A hotel safe is clamped to a masonry wall through the back of a wardrobe. Behind that 12 mm back panel is a void, 25 mm deep as surveyed, which would let the panel bend when the screws are tightened. Fill it.

Datum: the middle of the safe's rear face. Four 7.5 mm wall screws pass at 150 mm left and right, 55 mm above and below. In front of the panel, two softwood spacers, 50 mm wide, 50 mm deep and 195 mm high, are centred on the same left and right lines. Your part should also hold them in place until the safe goes in.

Someone heaving at the safe's front edge with 1,000 N, 437 mm from the wall, makes it pivot on your part's upper or lower edge. The void differs a little from room to room. One is needed for each of 300 rooms a year.

The filler works mainly in compression, between wall and back panel. Its height matters most, because the wall screws resist the heave with a lever from its edge. At 195 mm, as high as the spacers, the far pair sits 152.5 mm from that edge and takes 1,000 × 437 / (2 × 152.5), about 1.4 kN a screw.

One plate, 400 mm wide, backs both spacers and runs 25 mm past them, so there is a single piece to place. Softwood plywood, 25 mm as drawn, stays flat, and its thickness can be made up to the measured void.

The wall screws get 9 mm holes, so they can't bind on the wood. Four 5.5 mm holes, 25 mm above and below the middle, take 5 x 80 screws, which pass filler and panel and go 43 mm into the spacers. They are countersunk in the rear face, which has to lie flat on the wall.

The part in CadQuery (millimetres):

```python
"""Packer.

x = 0 is the wardrobe's middle, y = 0 the back panel's rear face, with +y towards the wall, and z = 0 the floor.
The middle of the safe's rear face is at (419, -62, 1223.5).
"""

import cadquery as cq

T = 18  # the wardrobe's bottom board
DECK_H = 500
VOID = 25
BASE_H = 63
FLOOR = BASE_H + T
BASE_SCREW = (5, 80)
CLEARANCE = {6: 6.5, 5: 5.5, 3.5: 4}
BAR_H = 540
BAR_AT = (431, 122, FLOOR + DECK_H)
SAFE_GAP = 5  # it hangs on the wall, clear of the minibar
SAFE_H = 195
SAFE_AT = (419, 200, BAR_AT[2] + BAR_H + SAFE_GAP)
ANCHOR_X = (-150, 150)
ANCHOR_Z = (-55, 55)
ANCHOR_HOLE = 9
BLOCK_SCREW_Z = (-25, 25)
PACKER_W = 400
Z_SAFE = SAFE_AT[2] + SAFE_H / 2
# local (z, x) on the rear face, from its centre
ANCHOR_AT, BLOCK_SCREW_AT = ([(z, x) for x in ANCHOR_X for z in rows] for rows in (ANCHOR_Z, BLOCK_SCREW_Z))

rear = cq.Workplane("ZX", origin=(SAFE_AT[0], VOID, Z_SAFE))

result = (
    cq.Workplane("XY", origin=(SAFE_AT[0], 0, Z_SAFE))
    .box(PACKER_W, VOID, SAFE_H, centered=(True, False, True))
    .copyWorkplane(rear)
    .pushPoints(ANCHOR_AT)
    .hole(ANCHOR_HOLE)
    .copyWorkplane(rear)
    .pushPoints(BLOCK_SCREW_AT)
    .cskHole(CLEARANCE[BASE_SCREW[0]], 2 * BASE_SCREW[0], 90)
)
```
